In the thumb of a robotic hand, an upright steel M6 screw with 1 mm pitch must lift a short link that bends the thumb. The part between screw and link is wanted, five a year. Datum: the screw's axis and the link pin's height.

- The link turns on a 2.5 mm pin, 8.5 mm out from the screw. Its hub is 4 mm wide and it rises from the pin.
- Travel is 6.4 mm. Along the screw, a collar below and a bracket above leave 13.7 mm for part and travel together. At the lowest position the collar's top is 4.2 mm below the pin; the screw's thread starts 1.5 mm above the collar.
- Two flat steel faces, 10.7 and 13 mm out, can keep the part from turning. The outer one reaches from 16.2 mm below the pin at the lowest position to 7.9 mm above it at the highest.
- At the lowest position the part must stop on the top of the inner face's block, 5.3 mm below the pin.
- The channel is 15.6 mm wide.
- Lift: 180 N, greased.

The link presses 8.5 mm off the screw's axis, so 180 N makes 1.5 N m of tilt. A short thread alone would jam and wear under that.

Travel takes 6.4 mm of the 13.7 mm, so the threaded body can be only 6.6 mm long. At the lowest position its bottom 0.9 mm hangs below the screw's thread. The other 5.7 mm are enough for thrust: 180 / (π × 5.35 × 0.54 × 5.7) = 3.5 MPa. The tilt goes to a long shoe between the two steel faces. It is 2.25 mm thick in the 2.3 mm track and 23.2 mm long, or 22.4 mm between its chamfers, so the tilt presses its ends with 1,530 / 22.4 = 68 N.

Phosphor bronze slides on both the screw and the faces, so body and shoe are milled in one piece. The shoe's ends are chamfered.

A 4.2 mm slot, open upward, takes the link, and its pin is pressed into a 2.48 mm hole. A 1.1 mm step on the shoe lands on the block as the lower stop, so the nut cannot jam against the screw's collar.

The part in build123d (millimetres):

```python
"""Thumb nut."""

import cmath
import math
from build123d import *

B3800 = (10, 19, 7)
SCREW_D = 6
THRUST_Z = 4
THRUST_TOP = THRUST_Z + B3800[2]
NUT_EDGE = 0.4
SLIDE_PLAY = 0.05
PIN_SEAT = 2.48
FORK_R = 1.6
SLOT_W = 4.2
HOUSING_OUT = 47
THUMB_MOTOR_X, THUMB_MOTOR_Z, THUMB_X, THUMB_Z = 34, -17, 37.5, 18
BLOCK_W = 21.4
BLOCK_TOP = THUMB_MOTOR_Z + THRUST_TOP - 0.1
THUMB_NUT_W, THUMB_NUT_R, THUMB_NUT_Z, THUMB_NUT_PIN, THUMB_NUT_SLOT, THUMB_LINK = 12, 4.4, (-3.6, 3), 8.5, (6.1, -2.9), 14.5
SHOE_Z, SHOE_STEP = (-15.7, 7.5), 1.1
SHOE_X = (BLOCK_W / 2 + SLIDE_PLAY / 2, HOUSING_OUT - THUMB_MOTOR_X - SLIDE_PLAY / 2)
THUMB_PIN = (5.8, -8)
THUMB_POSE = -32
THUMB_RANGE = (-9, 61)
COARSE = {1.6: 0.35, 2: 0.4, 2.5: 0.45, 3: 0.5, 4: 0.7, 6: 1}
X, Y, Z = Vector(1, 0, 0), Vector(0, 1, 0), Vector(0, 0, 1)


def polar(radius, angle):
    return cmath.rect(radius, math.radians(angle))


def thumb_nut_height(turn):
    pin = complex(THUMB_X, THUMB_Z) + polar(THUMB_PIN[0], THUMB_PIN[1] + turn)
    return pin.imag - math.sqrt(THUMB_LINK ** 2 - (pin.real - THUMB_MOTOR_X - THUMB_NUT_PIN) ** 2)


def facing(at, normal):
    return Plane(at, z_dir=normal).location


def outline(corners):
    """A polygon through (x, y) or (x, y, radius)."""
    with BuildSketch() as sketch:
        points = [c[:2] for c in corners]
        area = sum(a[0] * b[1] - a[1] * b[0] for a, b in zip(points, points[1:] + points[:1]))
        Polygon(*(points if area > 0 else points[::-1]), align=None)
        for corner in (c for c in corners if c[2:] and c[2]):
            fillet(sketch.vertices().sort_by_distance((*corner[:2], 0))[0], corner[2])
    return sketch.sketch


def symmetric(corners):
    return outline(corners + [(-c[0], *c[1:]) for c in reversed(corners)])


def block(x, y, z, mode=Mode.ADD):
    with Locations((sum(x) / 2, sum(y) / 2, sum(z) / 2)):
        Box(x[1] - x[0], y[1] - y[0], z[1] - z[0], mode=mode)


def hole(points, along, d, depth, mouth=0.0, far=0.0, point=False):
    """Holes from points along a direction, with chamfers at the mouth and the far end, or with the drill's point."""
    r = d / 2
    end = [(r + far, -depth), (r, far - depth)] if far else [(r, -depth)]
    start = [(r, -mouth), (r + mouth, 0), (r + mouth, 0.2), (0, 0.2)] if mouth else [(r, 0.2), (0, 0.2)]
    section = Face(Wire.make_polygon([(x, 0, z) for x, z in [(0, -depth - 0.6 * r * point), *end, *start]]))
    with Locations(*[facing(p, -along) for p in points]):
        add(Solid.revolve(section, 360, Axis.Z), mode=Mode.SUBTRACT)


def tapped(points, along, d, depth, through=False):
    pitch = COARSE[d]
    if not through:
        hole(points, along, d - pitch, depth + 2 * pitch, point=True)
    hole(points, along, d, depth)


SHOE_STOP = BLOCK_TOP - thumb_nut_height(THUMB_POSE + THUMB_RANGE[0])

half, (inner, outer), (low, high) = THUMB_NUT_W / 2, SHOE_X, THUMB_NUT_Z
side = [(-THUMB_NUT_R, THUMB_NUT_R - 0.6, 3.5), (THUMB_NUT_SLOT[0], half), (inner, half)]
with BuildPart() as nut:
    block(SHOE_X, (-half, half), SHOE_Z)
    ends = nut.edges().filter_by(Axis.Y).sort_by(Axis((0, 0, 0), X + Z))
    chamfer([ends[0], ends[-1]], NUT_EDGE)
    extrude(Plane.XY.offset(low) * outline(side + [(c[0], -c[1], *c[2:]) for c in reversed(side)]), high - low)
    block((inner - SHOE_STEP, inner), (-half, half), (SHOE_STOP, low))
    slot = symmetric([(SLOT_W / 2, THUMB_NUT_SLOT[1], FORK_R), (SLOT_W / 2, SHOE_Z[1] + 1)])
    extrude(Plane.YZ.offset(THUMB_NUT_SLOT[0]) * slot, outer, mode=Mode.SUBTRACT)
    tapped([(0, 0, high)], -Z, SCREW_D, high - low, through=True)
    hole([(THUMB_NUT_PIN, half, 0)], -Y, PIN_SEAT, 2 * half, 0.3)

result = nut.part
```
